- The user turns and presses this part, often in gloves, to set a laboratory pump.
- It sits on a rotary encoder's shaft, Ø6 (5.97), that stands square out of a panel and ends 10.7 mm above it.
- The shaft has a flat 1.5 mm from its axis, from 1.7 mm above the panel to the end, facing down the panel.
- Turning: 20 detents of 12 N mm. Pressing: 5 N over 0.5 mm; the part must not touch the panel.
- Twelve scale marks on the panel start at a radius of 11.5 mm and must stay visible; the user reads the position against them.
- It must come off for service.
- 3,000 a year; wiped with 70% ethanol.

A set screw on the shaft's flat carries the torque and lets the knob come off. Its thread wants metal, so I turn the knob from 6061-T6 bar and anodise it black; a plastic one would need an insert.

The back stands 1 mm off the panel, which leaves 0.5 when pressed. The bore is 6 across and 10.7 − 1 = 9.7 deep, so the knob seats on the shaft's end and the push goes straight into the encoder, not through the screw.

The M3 hole lies 6 from the back, well within the flat, and opens downward as drawn. It turns with the knob, so half a turn brings it up into view. Between bore and rim it has 5.5 of metal.

At 17 across, the rim stays 3 inside the scale marks. The height is 14, with a 0.8 chamfer at the front edge. A pointer groove 1 wide and 0.3 deep runs in from the rim on the front face. Anodised with the rest it would be black on black, hard to read against the marks, so I have it milled after anodising, and it shows bright metal. That takes a second clamping, in soft jaws that spare the black rim. The bare aluminium in the groove stands wiping with 70% ethanol.

The model, in OpenSCAD:

```openscad
// Knob. z = 0 is its back, 1 mm above the panel; as drawn, -Y points down the panel.

$fn = 96;

BOARD_DEPTH = 10.3;
KNOB_D = 17;
KNOB_H = 14;
KNOB_GAP = 1;
ENCODER_L = 21;
KNOB_SCREW = 6;
POINTER = [4.5, 1, 0.3];  // start, width, depth
KNOB_BORE = [6, ENCODER_L - BOARD_DEPTH - KNOB_GAP];  // the knob seats on the shaft's end
CHAMFER = 0.8;
eps = 0.01;

module body() {
    rotate_extrude()
        polygon([
            [0, 0],
            [KNOB_D / 2, 0],
            [KNOB_D / 2, KNOB_H - CHAMFER],
            [KNOB_D / 2 - CHAMFER, KNOB_H],
            [0, KNOB_H]
        ]);
}

// Milled after anodising, to show bright metal
module pointer() {
    start = POINTER[0];
    width = POINTER[1];
    depth = POINTER[2];
    translate([0, 0, KNOB_H - depth])
        linear_extrude(depth + eps)
            hull()
                for (x = [-KNOB_D / 2, -start])
                    translate([x, 0]) circle(d = width);
}

difference() {
    body();
    translate([0, 0, -eps])
        cylinder(d = KNOB_BORE[0], h = KNOB_BORE[1] + eps);
    // M3 set screw, underneath
    translate([0, 0, KNOB_SCREW])
        rotate([90, 0, 0])
            cylinder(d = 3, h = KNOB_D);
    pointer();
}
```
